Design the robot's rear body cover. X runs from the body's middle to the tail; Z is from the floor.

Side flanges with M6 threads at X = -20, 280 and 550, Z = 497, have their outer faces 385 mm from the centreline and lean in 3°. A front cover meets yours at X = -50.

The turret's hood turns about X = -30: radius 374 mm, rim at Z = 598. Your cover must come off with the hood in place.

Inside, a cabinet reaches Z = 671 from X = 380 to 595, and 369 mm out. A cable bow's foot, 159 × 44 mm, stands on a shelf at Z = 680, from X = 426. Controls and cooling slots at the tail span ±132 mm, up to Z = 659. An M12 aerial goes on top.

Keep within 800 mm width and X = 625. People lean on it and hose it. 150 a year.

At 150 a year, a vacuum-formed shell needs only a one-sided tool. ASA stands sun and washing. The walls are 4 mm thick and have 3° of draft, which matches the leaning flanges. The form stretches about 0.6 m² of sheet to 1.2 m², so the sheet must start at 8 mm to leave 4 mm on average.

The roof is 592 mm high under the hood, 6 mm below its rim. It then ramps up to 700 mm shoulders over the cabinet, with a 684 mm channel between them over the shelf. Behind the hood the ramp is hollowed to a cone that starts at 386 mm radius, so the hood turns free.

The well round the turret has a radius of 374 mm, and its centre lies 16 mm ahead of the slew axis. With the cable bow unscrewed and the cover drawn back 32 mm, it can lift past the hood.

A router cuts the well, a slot 3 mm larger all round than the bow's foot, and a tail window, 280 mm wide and up to 655 mm. The window hides the top 3.5 mm of the highest cooling slots. Six 6.6 mm screw holes and one for the aerial are drilled.

The part in build123d (millimetres):

```python
"""Rear cover."""

import math
from functools import cache
from build123d import *

UP = (0, 0, 1)
AHEAD = (1, 0, 0)
CLEAR = {3: 3.4, 4: 4.5, 5: 5.5, 6: 6.6, 8: 9, 10: 11, 12: 13.5, 16: 17.5}
HALF_WIDTH = 390
COVER_WALL, COVER_DRAFT, FORM_SKIRT = 4, 3, 20  # the forms reach FORM_SKIRT below the trimmed rim
COVER_Z, COVER_TOP, SHOULDER_Z, CHANNEL_Z = 480, 592, 700, 684
SEAM_X = -50
TAIL_X = 622
SEAM_GAP = 2
WELL_R = 358
WELL_SHIFT = 16  # the rear cover's well is wider by this, and lies so far ahead: drawn back twice as far, it clears the hood
COVER_SCREW_Z = 497
REAR_SCREW_XS = (-20, 280, 550)
TAIL_WINDOW, WINDOW_R = (140, 655), 20  # half width and top
AERIAL_AT = (545, 292)
BOW_FOOT_X, BOW_FOOT_HALF, BOW_SLOT_PLAY = (426, 585), 22, 3  # the bow's foot stands on the frame, in a slot of the cover
SHELF_TOP = CHANNEL_Z - COVER_WALL
SLEW_X = -30
BASE = (Align.CENTER, Align.CENTER, Align.MIN)
TOP = (Align.CENTER, Align.CENTER, Align.MAX)


def facing(point, way, across=None):
    """A place at point whose Z points along way."""
    return Plane(point, x_dir=across, z_dir=way).location


def contour(corners):
    """A face with straight sides through (x, y) or (x, y, corner radius)."""
    if sum(a[0] * b[1] - a[1] * b[0] for a, b in zip(corners, [*corners[1:], corners[0]])) < 0:
        corners = corners[::-1]
    with BuildSketch() as face:
        with BuildLine():
            Polyline(*[corner[:2] for corner in corners], close=True)
        make_face()
        for x, y, *radius in corners:
            if radius:
                fillet(face.vertices().sort_by_distance((x, y, 0))[0], radius[0])
    return face.sketch


def both_sides(half):
    """The corners of an outline that is symmetric about x = 0, from its right half."""
    return [*half, *[(-x, *rest) for x, *rest in reversed(half) if x]]


def drill(diameter, depth, *places):
    """Holes that go down -Z from each place, in the part that is open."""
    with Locations(*places):
        Cylinder(diameter / 2, depth, align=TOP, mode=Mode.SUBTRACT)


def disc(diameter, low, high, at=(0, 0), mode=Mode.ADD):
    with Locations((*at, low)):
        Cylinder(diameter / 2, high - low, align=BASE, mode=mode)


def oblong(xs, ys, radius=None):
    return contour([(x, y, radius) if radius else (x, y) for x, y in ((xs[0], ys[0]), (xs[1], ys[0]), (xs[1], ys[1]), (xs[0], ys[1]))])


LEAN = math.tan(math.radians(COVER_DRAFT))


def on_flank(x, side, depth=0):
    """A cover screw's place on the leaning side wall; depth is measured inward."""
    out = Vector(0, side, LEAN).normalized()
    return facing(Vector(x, side * (HALF_WIDTH - (COVER_SCREW_Z - COVER_Z) * LEAN), COVER_SCREW_Z) - out * depth, out, AHEAD)


@cache
def rear_cover_form(inset=0):
    grow = FORM_SKIRT * LEAN - inset
    with BuildPart() as form:
        with BuildSketch(Plane.XY.offset(COVER_Z - FORM_SKIRT)):
            add(oblong((-150 - grow, TAIL_X + grow), (-HALF_WIDTH - grow, HALF_WIDTH + grow), 40 - inset))
        extrude(amount=260, taper=COVER_DRAFT)
        with BuildSketch(Plane.XZ):  # the ramp up to the shoulders
            add(contour([(-300, 300), (700, 300), (700, SHOULDER_Z), (365, SHOULDER_Z, 50), (265, COVER_TOP, 30), (-300, COVER_TOP)]))
            if inset:
                offset(amount=-inset)
        extrude(amount=400, both=True, mode=Mode.INTERSECT)
        with BuildSketch(Plane.XZ.shift_origin((SLEW_X, 0, 0))):  # the bay that the hood turns in
            add(contour(both_sides([(386, COVER_TOP), (446, 760)])))
            if inset:
                offset(amount=inset)
            split(bisect_by=Plane.YZ)
        revolve(axis=Axis((SLEW_X, 0, 0), UP), mode=Mode.SUBTRACT)
        with BuildSketch(Plane.YZ):  # the channel between the shoulders
            add(contour(both_sides([(140, CHANNEL_Z, 30), (196, 740)])))
            if inset:
                offset(amount=inset)
        extrude(amount=700, mode=Mode.SUBTRACT)
        fillet([edge for edge in form.edges().filter_by(Axis.X) if abs(edge.center().Y) < 200 and edge.center().Z > SHOULDER_Z - 5], 12 - inset)
        walls = [face for face in form.faces() if 0 < face.normal_at().Z < 0.1]
        fillet([e for e in form.edges() if e.center().Z > COVER_Z and sum(any(e.is_same(o) for o in f.edges()) for f in walls) == 1], 16 - inset)
        bay = max(form.faces().filter_by(GeomType.CONE), key=lambda face: face.area)
        fillet([edge for edge in bay.edges() if edge.center().Z > COVER_TOP + 1], 8 - inset)
    return form.part


def bow_foot_outline(play=0):
    (x0, x1), half = BOW_FOOT_X, BOW_FOOT_HALF + play
    return oblong((x0 - play, x1 + play), (-half, half), 4 + play)


@cache
def make_rear_cover():
    with BuildPart() as cover:
        add(rear_cover_form())
        add(rear_cover_form(COVER_WALL), mode=Mode.SUBTRACT)
        split(bisect_by=Plane.XY.offset(COVER_Z))
        split(bisect_by=Plane.YZ.offset(SEAM_X + SEAM_GAP / 2))
        disc(2 * (WELL_R + WELL_SHIFT), COVER_Z, SHOULDER_Z, (SLEW_X - WELL_SHIFT, 0), Mode.SUBTRACT)
        with BuildSketch(Plane.YZ.offset(TAIL_X - 30)):  # window for cooling air and the controls
            add(oblong((-TAIL_WINDOW[0], TAIL_WINDOW[0]), (COVER_Z - 40, TAIL_WINDOW[1]), WINDOW_R))
        extrude(amount=40, mode=Mode.SUBTRACT)
        drill(CLEAR[6], 10, *[on_flank(x, side, -2) for x in REAR_SCREW_XS for side in (-1, 1)])
        with BuildSketch(Plane.XY.offset(SHELF_TOP - 2)):
            add(bow_foot_outline(BOW_SLOT_PLAY))
        extrude(amount=10, mode=Mode.SUBTRACT)
        drill(CLEAR[12], 10, (*AERIAL_AT, SHOULDER_Z + 2))
    return cover.part


result = make_rear_cover()
```
